Four of these isolate each servo from an aircraft's engine vibration, so 200,000 are used a year. Each sits in a 4.8 mm hole in a mounting tab 2.5 mm thick, and is pushed in by hand through a 3.7 mm slot from the tab's end. Two holes lie 10 mm apart with a 1.7 mm rib standing midway between them, and the case wall, which may be touched, is about 4.5 mm inward of their centres. A metal sleeve 3.2 mm across passes through, and its flange and the screw's head leave 5.6 mm between them for tab and isolator together. Stall can load one hole with 60 N. Expect fuel residue.

The isolator has to squeeze through a slot narrower than its seat and then stay there, which suits soft rubber. Nitrile also stands the fuel residue. It is pressed in a mould whose side plates close round the waist.

The waist is 4.8 mm, so it fills the hole without play. A 1.75 mm flange on each side gives a free height of 6 mm. The 5.6 mm left by the sleeve squeezes that by 0.4 mm, enough to take out rattle while leaving most of the rubber free to work. How far it gives under 60 N is to be tested.

The flanges are 9 × 8 mm. The 8 mm side lies across the servo, where it clears the rib by 0.15 mm. The 9 mm side lies along it and just reaches the case wall. The outer edges are chamfered by 0.3 mm.

The part in CadQuery (millimetres):

```python
"""Grommet."""

import cadquery as cq

TAB_T = 2.5
MOUNT_D = 4.8
LEAD_IN = 0.3
GROMMET_W, GROMMET_L = 9, 8
GROMMET_FLANGE = 1.75
EYELET_D = 3.2
GROMMET_H = TAB_T + 2 * GROMMET_FLANGE

flange = (
    cq.Workplane("XY")
    .rect(GROMMET_W, GROMMET_L)
    .extrude(GROMMET_FLANGE)
    .edges("|Z")
    .fillet(0.8)
)

grommet = (
    cq.Workplane("XY")
    .circle(MOUNT_D / 2)
    .extrude(GROMMET_H)  # the waist fills a tab's hole
    .union(flange)
    .union(flange.translate((0, 0, GROMMET_H - GROMMET_FLANGE)))
    .cut(cq.Workplane("XY").circle(EYELET_D / 2).extrude(GROMMET_H))
    .faces("<Z or >Z")
    .edges()
    .chamfer(LEAD_IN)
)

result = grommet
```
